Along one side of the crane's bridge runs a 500 mm wide service walkway, and I need the arm that carries it. Arms stand up to 1,500 apart.

Measure from the outer face of a 100 × 100 pad on the girder's side. The pad's upper edge is level with the underside of the floor plate, which rests on the arm. A 50 mm square guardrail post stands at the far end, its near face 494 from the pad. Both are welded joints. Inside the girder, a wall at least 6 mm thick starts 20 to one side of the pad's centreline, and the arm should bring its shear in there.

Allow for 3 kN at the outer edge: a fitter with a heavy part. Indoors, dusty and damp; 156 a year.

A cantilever under 3 kN at 494 mm sees 1.48 kN m at its root. Channel 100 × 50 × 5 in S235 has a section modulus of about 28,600 mm³, so it works at 52 MPa.

The channel is as high as the pad, which gives the weld its full height. Its web lies 20 to 25 to one side of the centreline, in line with the wall inside the girder, so the shear doesn't bend the girder's thin side. The flat upper flange gives the floor a 50 mm seat.

Two square saw cuts, 494 apart, make the whole part. There are no holes, since every joint is welded. A bent plate arm would add cutting and folding and gain nothing here.

CAD program (CadQuery, mm):

```python
"""Walkway bracket. z runs from the pad's face to the post, and +x is up, from mid-height; the web's back is at y = 0, the pad's centreline at y = 25."""

import cadquery as cq

GAUGE = 1400  # between the trolley rails
GIRDER_BOX = 400
WEB_Y = -(GAUGE + GIRDER_BOX) / 2  # the near girder's outer face
BRACKET_H, BRACKET_W = 100, 50
PAD_T = 6
POST, POST_Y = 50, -1425

WALK_W = WEB_Y - POST_Y - POST / 2
length = WALK_W - PAD_T

h = BRACKET_H / 2
bar = (
    cq.Workplane("XY")
    .polyline([(-h, 0), (h, 0), (h, BRACKET_W), (h - 5, BRACKET_W), (h - 5, 5), (5 - h, 5), (5 - h, BRACKET_W), (-h, BRACKET_W)])
    .close()
    .extrude(length)
)

result = bar
```
